Design the ring between the upper spindle bearing and its lock nut in a milling head. It turns with the spindle at up to 502 rpm, passes the nut's preload to the bearing and closes the space above it, so that the grease stays in.

Measure from the bearing's upper face:
- The spindle's seat is 80.025 mm across for the first 5 mm. Above it come a relief and, from 9 to 44 mm, the M80x2 thread.
- The bearing's inner ring takes the load. Outside 96 mm diameter the cage needs at least 5 mm free above the face.
- The surrounding quill has a 125 mm bore and doesn't turn. Its rim is 40 mm up.
- The nut is 110 mm across and 32 mm thick. A flat face spanner must turn it from above, clear of the rim.

Cutting thrust, 5 kN upward, goes into the lower bearing and not through this ring. Yearly need: 60.

This ring lies in the preload path, so its two faces matter most. If they weren't parallel, tightening the nut would tilt the bearing's inner ring. It is turned from C45 tube, parted off, and both faces are ground parallel.

It is 10 mm high. With the 32 mm nut on top, the nut's face stands 42 mm above the bearing, 2 mm over the quill's rim, and a flat spanner can swing there.

The lower 6 mm is a hub 95 mm across, which presses on the inner ring and stays clear of the cage. Above it a 4 mm flange, 124 mm across, covers the bearing. It leaves about 0.5 mm all round in the quill's bore, enough to turn freely and still hold back grease.

The bore is 80.1 mm, so the ring slides over the spindle's ground seat by hand and is still centred by it.

The part in CadQuery (millimetres):

```python
"""Tail cover. Turns with the spindle, closes the quill over the tail bearing and lifts the lock nut's face above the quill's rim."""

import cadquery as cq

TAIL_BEARING = (80, 125, 29, 22)
RUNNING = 0.05  # added twice to the bore's diameter, so that the ring slides on by hand
CAGE_ROOM = 6
TAIL_COVER_HUB = 95
TAIL_COVER_HEIGHT = 10

edge = 0.5

inside, outside, *_ = TAIL_BEARING
cover = (
    cq.Workplane("XY")
    .circle(TAIL_COVER_HUB / 2)
    .extrude(CAGE_ROOM)
    .faces(">Z")
    .workplane()
    .circle((outside - 1) / 2)
    .extrude(TAIL_COVER_HEIGHT - CAGE_ROOM)
    .faces(">Z")
    .workplane()
    .hole(inside + 2 * RUNNING)
)

# Outer corners are broken by edge, the shoulder under the rim stays sharp
cover = (
    cover.edges("%CIRCLE")
    .filter(lambda e: abs(e.Center().z - CAGE_ROOM) > 0.01 or e.radius() > TAIL_COVER_HUB / 2 + 0.01)
    .chamfer(edge)
)

result = cover
```
